Where the steel fork of a hand roller is screwed to its wooden handle, the screw tries to split the wood. This part prevents that and lies between the two. Heights are measured from the handle's end face.

- Handle end: 22.5 mm diameter, 13.4 mm long to a 25 mm shoulder, end radius 2 mm. Drying can shrink it by 0.18 mm.
- Keyway in that end: 5 mm wide, its floor 7.6 mm from the axis.
- Fork: a flat base 13 mm wide lies across the end. A lug 5 mm wide and 2 mm thick bends down from its edge, starting 6.5 mm from the axis, and runs into the keyway 8.1 to 10.1 mm from it.
- Screw on the axis: its cone is 5 mm across under the fork's base.
- A lean presses the fork on with 106 N and rocks it with 3.0 N·m.
- Keep inside the shoulder's diameter. Damp paste; 100,000 needed yearly.

A thin metal cup gives the wood a closed hoop and the fork a hard, flat seat. It is drawn from 0.6 mm DC01 strip and zinc plated against the damp.

The bore is 22.3 mm, 0.2 mm under the wood, so a little grip is left after that shrinkage. That makes the outside 23.5 mm, just inside the shoulder. The cup is 13.5 mm long; seated on its bottom, it ends 0.5 mm short of the shoulder, so the shoulder can't hold it off.

At this depth the blank is about 41 mm across, some 1.8 times the punch, and one stroke draws it. The bottom's outer edge has a 2 mm radius.

Two openings are pierced after drawing, so that the draw can't distort them: a 5.5 mm hole that clears the screw's cone, and a 5.2 × 4 mm window for the lug. The window reaches from 6.3 to 10.3 mm off the axis, which also frees the lug's bend.

The part in CadQuery (millimetres):

```python
"""Ferrule, mouth down; z = 0 is its bottom's outer face, 0.6 mm above the handle's end face."""

import cadquery as cq

STRIP_T = 2
NECK_W = 13
LUG_W = 5
LUG_R = 1.6
LUG_Y = NECK_W / 2 + LUG_R  # its inner face
FERRULE_D, FERRULE_L, FERRULE_R = 23.5, 13.5, 2
FERRULE_T, FERRULE_HOLE_D = 0.6, 5.5  # wall, and the hole that clears the screw's cone
WINDOW_W, WINDOW_H, WINDOW_R = LUG_W + 0.2, LUG_R + STRIP_T + 0.4, 0.3  # in the bottom, for the lug
WINDOW_Y = (NECK_W / 2 + LUG_Y + STRIP_T) / 2

window = cq.Sketch().rect(WINDOW_W, WINDOW_H).vertices().fillet(WINDOW_R)

ferrule = (
    cq.Workplane("XY")
    .circle(FERRULE_D / 2)
    .extrude(-FERRULE_L)
    .faces(">Z")
    .edges()
    .fillet(FERRULE_R)
    .faces("<Z")
    .shell(-FERRULE_T)
    .faces(">Z")
    .workplane(origin=(0, 0, 0))
    .hole(FERRULE_HOLE_D)
    .faces(">Z")
    .workplane(origin=(0, WINDOW_Y, 0))
    .placeSketch(window)
    .cutBlind(-FERRULE_R)
)

result = ferrule
```
